Two rollers keep a 16 mm cylinder rod from turning, and this pin carries them, one on each side of the rod. It passes through a 4 mm hole across the rod, with 0.5 mm chamfers at its mouths. An M4 set screw with a flat point, 2.25 to 2.5 mm across, meets it at mid-length. The rollers have 4.00 mm bores, are 4 mm wide and 6.99 mm outside, and should have about 0.2 mm of end play beside the rod. They run in 7 mm wide tracks inside a 28 mm bore, which nothing may touch. Each roller presses with 198 N at 10.1 mm from the rod's axis. The pin must go in from one side and come out again for overhaul; 1,000 are needed yearly.

The pin enters through one track, so anything on it must be narrower than 7 mm. A 5.5 mm head keeps one roller on. A 2.3 mm groove at the other end takes an E-clip, 6 mm across, for the second.

The journal is ground to 3.99 mm, 0.01 mm under the rollers' bores, to keep the rod's twist small. The load acts 2.6 mm outside the hole's chamfer: 198 x 2.6 / 6.24 mm³ = 83 MPa. Wear under the rollers asks for more than strength does, so the pin is 100Cr6, turned in one chucking, hardened to 60 HRC and ground.

At mid-length a waist, 3.1 mm across, has 30 degree flanks and a 2.16 mm floor. The screw's point is wider than the floor, so it bears on both flanks and draws the pin to the centre. The end then clears the 28 mm bore by about 0.25 mm.

The model, in FreeCAD:

```python
"""Cross pin."""

import math
import FreeCAD as App
import Part
from FreeCAD import Vector

SMALL_EDGE = 0.3
ROLLER_PLAY = 0.01
ROLLER_W, ROLLER_Z, ROLLER_END_PLAY = 4, 8.1, 0.1
PIN_D, PIN_HEAD_D, PIN_HEAD_H, PIN_END_L = 4, 5.5, 0.8, 0.8
PIN_WAIST_D, PIN_WAIST_W, PIN_WAIST_FLANK = 3.1, 3.7, 30  # the set screw's point bears on both flanks, and so centres the pin
CLIP_GROOVE_D = 2.3
CLIP_GROOVE_W = 0.65
PIN_GRIP = ROLLER_Z + ROLLER_W + ROLLER_END_PLAY  # from the axis to the pin's head, and to its clip


def half_section(points):
    """The face to revolve about x, from its corners (x, diameter)."""
    corners = [Vector(x, d / 2, 0) for x, d in points]
    return Part.Face(Part.makePolygon(corners + corners[:1]))


JOURNAL_D, PIN_TOP, PIN_END = PIN_D - ROLLER_PLAY, PIN_GRIP + PIN_HEAD_H, -PIN_GRIP - CLIP_GROOVE_W - PIN_END_L
WAIST_SLOPE = math.tan(math.radians(PIN_WAIST_FLANK))
WAIST_FLOOR_W = PIN_WAIST_W - (JOURNAL_D - PIN_WAIST_D) / WAIST_SLOPE
PIN_OUTLINE = [
    (PIN_TOP, PIN_HEAD_D), (PIN_GRIP, PIN_HEAD_D), (PIN_GRIP, JOURNAL_D),
    (PIN_WAIST_W / 2, JOURNAL_D), (WAIST_FLOOR_W / 2, PIN_WAIST_D), (-WAIST_FLOOR_W / 2, PIN_WAIST_D), (-PIN_WAIST_W / 2, JOURNAL_D),
    (-PIN_GRIP, JOURNAL_D), (-PIN_GRIP, CLIP_GROOVE_D), (PIN_END + PIN_END_L, CLIP_GROOVE_D), (PIN_END + PIN_END_L, JOURNAL_D),
    (PIN_END + SMALL_EDGE, JOURNAL_D), (PIN_END, JOURNAL_D - 2 * SMALL_EDGE)]

# Its head keeps one roller on, and an E-clip the other
pin = half_section([(PIN_TOP, 0), *PIN_OUTLINE, (PIN_END, 0)]).revolve(Vector(0, 0, 0), Vector(1, 0, 0), 360)

result = pin
Part.show(result)
```
